The hub joins a rubber tyre to a gear motor's shaft on a light teaching robot. The wheel must push on by hand and stay on.

Distances are along the shaft from the gearbox's front face, outward positive, in mm. The shaft is 3 in diameter and ends at 10. From 2 outward it has a flat that leaves 2.5 across. A fixed bush reaches 0.7. The motor's bracket fills a radius of 10 round the shaft and reaches out to 1.3. The tyre has an inner channel 13.2 wide and 36.9 in diameter when relaxed, between two lips that open to 27.6. The channel lies from -1.7 to 11.5.

The motor stalls at 0.09 N m, and a push on the robot can put 21 N on the wheel. Whoever fits the wheel can't see the shaft's flat from outside. Indoor use, 6,000 a year.

The tyre's channel reaches back past the gearbox face, so the hub is a cup: closed outside, open inside, with its drum running round the fixed bracket. At 6,000 a year I mould it in ABS.

The drum is 37.8 mm across at its rim, which stretches the tyre by 0.45 mm on the radius. Walls are 1.5 mm, and six 0.9 mm ribs tie the drum to a 5 mm boss.

The D bore is 7.8 mm deep. Its floor stops on the shaft's end, which leaves 1.5 mm between boss and bush. At stall the flat's edge presses on the bore with about 28 MPa; ABS yields near 40. Two crush ribs opposite wedge the shaft against the flat, 0.2 mm tight, so normal moulding tolerance still gives a firm push fit. A fine line on the face points to the flat, for lining up the wheel.

CAD program (build123d, mm):

```python
"""Hub. A cup with its closed face at z = 0; the gearbox's front end reaches just inside it."""

import math
from build123d import *

HANG = (Align.CENTER, Align.CENTER, Align.MAX)
FINE_DRAFT = 0.6
ROOT_R = 0.4  # inside corners of the mouldings
LEAD_IN = 0.3
CRUSH_RIB_R, CRUSH = 0.3, 0.1
SHAFT_D = 3
SHAFT_FLAT = 2.5
TYRE_W = 19
TYRE_LIP = 2.9
HUB_R, HUB_W, HUB_WALL = 18.9, TYRE_W - 2 * TYRE_LIP, 1.5
HUB_EDGE, HUB_CHAMFER = 2, 0.7
HUB_BOSS_D, HUB_BOSS_L, HUB_VENT_D = 5, 9.3, 2
HUB_RIBS, HUB_RIB_T, HUB_RIB_H = 6, 0.9, 3
HUB_PLAY, CRUSH_RIB_L = 0.1, 5
MARK_FROM, MARK_TO, MARK_W, MARK_DEPTH = 2.5, 7.5, 0.6, 0.15


def edges_at(builder, z):
    """The edges that lie level at height z."""
    return builder.edges().filter_by(lambda edge: all(abs((edge @ t).Z - z) < 1e-4 for t in (0, 0.5, 1)))


def d_section(diameter, across_flat):
    """A D shaft's section, with the flat towards +x."""
    with BuildSketch(mode=Mode.PRIVATE) as section:
        Circle(diameter / 2)
        with Locations((across_flat - diameter / 2, 0)):
            Rectangle(diameter, diameter, align=(Align.MIN, Align.CENTER), mode=Mode.SUBTRACT)
    return section.sketch


lean = math.tan(math.radians(FINE_DRAFT))
inner_r, drum = HUB_R - HUB_WALL, HUB_W - HUB_CHAMFER
with BuildPart() as hub:
    with BuildSketch(Plane.XZ) as profile:
        Polygon((0, 0), (0, -HUB_BOSS_L), (HUB_BOSS_D / 2 - HUB_BOSS_L * lean, -HUB_BOSS_L), (HUB_BOSS_D / 2, -HUB_WALL),
                (inner_r - HUB_W * lean, -HUB_WALL), (inner_r, -HUB_W), (HUB_R - HUB_CHAMFER, -HUB_W), (HUB_R, -drum),
                (HUB_R - drum * lean, 0), align=None)
        fillet(profile.vertices().group_by(Axis.Y)[-1].sort_by(Axis.X)[-1], HUB_EDGE)
    revolve(axis=Axis.Z)
    # Ribs from the boss to the drum
    with BuildSketch(Plane.XY.offset(-HUB_WALL / 2)):
        with PolarLocations((HUB_BOSS_D + 2 * inner_r) / 4, HUB_RIBS):
            Rectangle(inner_r - HUB_BOSS_D / 2 + HUB_WALL / 2, HUB_RIB_T)
    extrude(amount=-HUB_RIB_H - HUB_WALL / 2, taper=FINE_DRAFT)
    fillet(edges_at(hub, -HUB_WALL), ROOT_R)
    # Bore for the N20's 3 mm D shaft, which drives by its flat and stops on the bore's floor
    extrude(Plane.XY.offset(-HUB_WALL) * d_section(SHAFT_D + HUB_PLAY, SHAFT_FLAT + HUB_PLAY / 2), amount=-HUB_BOSS_L, mode=Mode.SUBTRACT)
    chamfer(edges_at(hub, -HUB_BOSS_L).sort_by(SortBy.LENGTH)[:-1], LEAD_IN)
    # Two crush ribs wedge the shaft against the flat, 0.2 tight across it
    with Locations((0, 0, -HUB_WALL)), PolarLocations(SHAFT_D / 2 - CRUSH + CRUSH_RIB_R, 2, 120, 240):
        Cylinder(CRUSH_RIB_R, CRUSH_RIB_L, align=HANG)
        with Locations((0, 0, -CRUSH_RIB_L)):
            Cone(CRUSH_RIB_R / 3, CRUSH_RIB_R, 2 * LEAD_IN, align=HANG)
    Cylinder(HUB_VENT_D / 2, HUB_WALL, align=HANG, mode=Mode.SUBTRACT)
    # A fine line on the face points to the shaft's flat
    with BuildSketch():
        SlotCenterPoint(((MARK_FROM + MARK_TO) / 2, 0), (MARK_TO, 0), MARK_W)
    extrude(amount=-MARK_DEPTH, mode=Mode.SUBTRACT)

result = hub.part
```
